Design the piece that carries one pivot of a hanger on the side of a welding gun; 150 a year. Datum: the pivot axis, where it meets the gun's side plate.

Outward from the plate: this piece, a 2 mm washer 20 mm across, then the hanger's eye, 20 mm thick and centred 44 mm from the plate. The eye turns on a 10 mm shoulder screw whose M8 end is 13 mm long. The plate is 5 mm stainless, with two M6 threads in line with the pivot, 25.5 mm to one side and 14 mm to the other. Live copper lies behind it, so no screw may come through. To one side of that line, another bolt's washer begins 20 mm away.

Take the whole 32 kg on this pivot. The hanger is unbolted for shipping, and its fixings must not get lost. They are reached from outside.

The eye's place leaves 32 mm between washer and plate, so the piece is a solid block of that height. It is milled from aluminium 6061-T6, which keeps it light.

It is 61 × 26 mm, which encloses both screws and stays 7 mm clear of the neighbouring washer. Pulled sideways, 320 N × 44 mm rocks it on its chamfered edge, 11.5 mm from the screws: 1.2 kN, or 610 N on each M6. The pivot's M8 thread is 15 mm deep, for the shoulder screw's 13 mm.

The fixings are captive screws, M6 × 20 with a thin waist. Each hole has a sunk seat 16.5 mm deep, a short M6 thread, and then 8 mm of clearance. Tightened, the screw's thread has left the block's and reaches 4.5 mm into the plate, not through it. Undone, the screw stays behind the block's thread.

The part in build123d (millimetres):

```python
"""Short block."""

import math
from build123d import *

PITCH = {2: 0.4, 3: 0.5, 4: 0.7, 5: 0.8, 6: 1, 8: 1.25, 10: 1.5, 12: 1.75}  # ISO coarse threads
EDGE = 0.5
CLEAR = {4: 4.5, 6: 6.6, 8: 8.5, 10: 10.5}  # clearance holes
PLATE_T = 5
HANGER_AT = (86, -114)  # the pivot axis on the side plate, in the gun's own coordinates, as is the M6 thread below
HANGER_HOLE = (63, -125)
HANGER_T = 32
PIVOT_TAP = 15
SHORT_BLOCK_EDGE = 1.5
SHORT_BLOCK = [(-22, 13, 2), (39, 13, 2), (39, -13, 2), (-22, -13, 2)]
SHORT_BLOCK_HOLES = [(math.dist(HANGER_AT, HANGER_HOLE), 0), (-14, 0)]
CAPTIVE_L = 20
CAPTIVE_THREAD = 8
HANGER_SINK = (11, HANGER_T + PLATE_T - EDGE - CAPTIVE_L)
DOWN = (Align.CENTER, Align.CENTER, Align.MAX)


def outline(corners):
    """A face from corners (x, y, radius)."""
    points, arcs = [Vector(x, y) for x, y, _ in corners], []
    for k, (here, corner) in enumerate(zip(points, corners)):
        back, ahead = (points[k - 1] - here).normalized(), (points[(k + 1) % len(points)] - here).normalized()
        half, radius = math.radians(back.get_angle(ahead)) / 2, corner[2]
        reach, crest = radius / math.tan(half), radius / math.sin(half) - radius
        arcs.append((here + back * reach, here + (back + ahead).normalized() * crest, here + ahead * reach))
    edges = []
    for arc, following in zip(arcs, arcs[1:] + arcs[:1]):
        if (arc[2] - arc[0]).length > 1e-6:
            edges.append(Edge.make_three_point_arc(*arc))
        if (following[0] - arc[2]).length > 1e-6:
            edges.append(Edge.make_line(arc[2], following[0]))
    face = Face(Wire(edges))
    return face if face.normal_at().Z > 0 else -face


def facing(point, normal):
    """A place on a face that looks along normal."""
    return Plane(origin=point, z_dir=normal).location


def drilled(d, depth):
    Cylinder(d / 2, depth, align=DOWN, mode=Mode.SUBTRACT)


def core_depth(d, depth, pitch=None):
    return depth + 3 * (pitch or PITCH[d])


def core_d(d, pitch=None):
    return round(d - (pitch or PITCH[d]), 1)


def tapped(d, depth, pitch=None):
    drilled(d, depth)
    drilled(core_d(d, pitch), core_depth(d, depth, pitch))


def hanger_screw_holes(holes):
    """z = 0 faces the eye; the face at z = HANGER_T bolts to a side plate. Tightened, a screw's thread is clear of the block's."""
    with Locations(*[facing((x, y, 0), (0, 0, -1)) for x, y in holes]):
        drilled(*HANGER_SINK)
        drilled(6, HANGER_T)
    with Locations(*[(x, y, HANGER_T) for x, y in holes]):
        drilled(CLEAR[6], CAPTIVE_THREAD)


with BuildPart() as block:
    extrude(outline(SHORT_BLOCK), amount=HANGER_T)
    chamfer(block.edges().group_by(Axis.Z)[-1], SHORT_BLOCK_EDGE)
    hanger_screw_holes(SHORT_BLOCK_HOLES)
    with Locations(facing((0, 0, 0), (0, 0, -1))):
        tapped(8, PIVOT_TAP)

result = block.part
```
